- A finger pushes this part up to unlock a shoulder swivel; it lifts a plate that carries the lock pins.
- Measured from the middle of the swivel, on its upright axis:
  - The plate, 4 mm thick, rests 15.1 mm above when locked. An M3 × 8 screw comes down through it.
  - A hollow pin of 5.2 mm bore guides the part from 7.1 below to 14.9 above.
  - A coil spring, 6.4 mm inside and 8 mm outside, presses it down with 11 N locked and 19 N lifted. Its lower end lies 19.6 below when locked.
  - The underside of the lower lug is 15.1 below, with a 14 mm bush flush in it. It must stop the lift at 4.5 mm, on the lug and not on the bush alone.
- A wall stands 8.5 mm from the axis on one side.
- 100 a year. Touched by hand.

Button and stem can be one turned piece, since everything lies on one axis and the part goes in from below. The forces are small, 19 N at most, so 6061 aluminium does. Anodised, it stays clean under fingers.

The stem is 5 mm thick, with 0.1 mm of play all round in its guide and 0.7 mm inside the spring. It is 34.7 mm long, so its end meets the plate exactly when the plate rests in the locked position. A tapped M3 hole there is 6 mm deep. The screw has 4 mm left after the plate, and a 1 mm wall stays round the thread.

The head is 16 mm across and 3 mm thick. It must be wider than the 14 mm bush to stop on the lug, and it lands there with a ring 1 mm wide. Toward the wall it keeps 0.5 mm clear. Its upper face carries the spring, and the lower edge has a 1 mm chamfer for the finger.

The part in build123d (millimetres):

```python
"""Lock button."""

import math
from functools import cache
from build123d import *

SIDE_VIEW = Plane.XZ  # sketches in x and z, extruded along y
PITCH = {2: 0.4, 2.5: 0.45, 3: 0.5, 4: 0.7, 5: 0.8, 8: 1.25}
SWIVEL_BUSH = (12, 14, 8)
LUG_GAP = 14.2
LOCK_STROKE = 4.5
LOCK_STEM = 5
LOCK_BUTTON = (16, 3)


def run_of(corners, closed):
    """Lines and arcs through corners (x, y) or (x, y, radius)."""
    points, turns = [Vector(c[0], c[1]) for c in corners], []
    for k, c in enumerate(corners):
        p = points[k]
        if len(c) < 3 or not c[2]:
            turns.append((p, None, p))
            continue
        a, b = (points[k - 1] - p).normalized(), (points[(k + 1) % len(points)] - p).normalized()
        half = math.radians(a.get_angle(b)) / 2
        turns.append((p + a * (c[2] / math.tan(half)), p + (a + b).normalized() * (c[2] / math.sin(half) - c[2]), p + b * (c[2] / math.tan(half))))
    edges = []
    for k, (start, middle, end) in enumerate(turns):
        if middle is not None:
            edges.append(Edge.make_three_point_arc(start, middle, end))
        ahead = turns[(k + 1) % len(turns)][0]
        if (closed or k + 1 < len(turns)) and (ahead - end).length > 1e-6:
            edges.append(Edge.make_line(end, ahead))
    return edges


def outline(corners):
    """A face on XY that looks up."""
    area = sum(a[0] * b[1] - b[0] * a[1] for a, b in zip(corners, [*corners[1:], corners[0]]))
    return Face(Wire(run_of(list(corners if area > 0 else corners[::-1]), True)))


def disc(r, at=(0, 0)):
    return Face(Wire.make_circle(r, Plane(origin=(*at, 0))))


def slab(face, start, end, axis="z"):
    """A sketch drawn out along an axis. Its own x and y are x, y (along z), x, z (along y) or y, z (along x)."""
    plane, way = {"z": (Plane.XY, (0, 0, 1)), "y": (SIDE_VIEW, (0, 1, 0)), "x": (Plane.YZ, (1, 0, 0))}[axis]
    return Solid.extrude((plane * face).translate(Vector(way) * start), Vector(way) * (end - start))


def peg(d, start, end, at=(0, 0), axis="z"):
    return slab(disc(d / 2, at), start, end, axis)


def pegs(d, start, end, spots, axis="z"):
    return [peg(d, start, end, at, axis) for at in spots]


def tapped(d, mouth, depth, spots, axis="z"):
    """Blind threads: the tap drill runs on for four pitches."""
    return pegs(d, mouth, mouth + depth, spots, axis) + pegs(d - PITCH[d], mouth, mouth + depth + math.copysign(4 * PITCH[d], depth), spots, axis)


def cut(*tools):
    for tool in tools:
        add(tool, mode=Mode.SUBTRACT)


def turned(profile):
    """A half section of corners (radius, z), for revolve."""
    return SIDE_VIEW * outline(profile)


LUG_HALF = LUG_GAP / 2 + SWIVEL_BUSH[2]
BUTTON_SEAT = -LUG_HALF - LOCK_STROKE
LOCK_BUTTON_PROFILE = [(0, BUTTON_SEAT - LOCK_BUTTON[1]), (LOCK_BUTTON[0] / 2 - 1, BUTTON_SEAT - LOCK_BUTTON[1]), (LOCK_BUTTON[0] / 2, BUTTON_SEAT - LOCK_BUTTON[1] + 1), (LOCK_BUTTON[0] / 2, BUTTON_SEAT),
                       (LOCK_STEM / 2, BUTTON_SEAT), (LOCK_STEM / 2, LUG_HALF), (0, LUG_HALF)]
LOCK_THREAD = 6


@cache
def make_lock_button():
    """It lies between two covers, where only a finger reaches it. Pushed up with 11 to 19 N, it lifts the lock pins out of their holes. Under the arm's weight they bind, so that it frees only an arm that is held."""
    with BuildPart() as button:
        revolve(turned(LOCK_BUTTON_PROFILE), Axis.Z)
        cut(tapped(3, LUG_HALF, -LOCK_THREAD, [(0, 0)]))
    return button.part


result = make_lock_button()
```
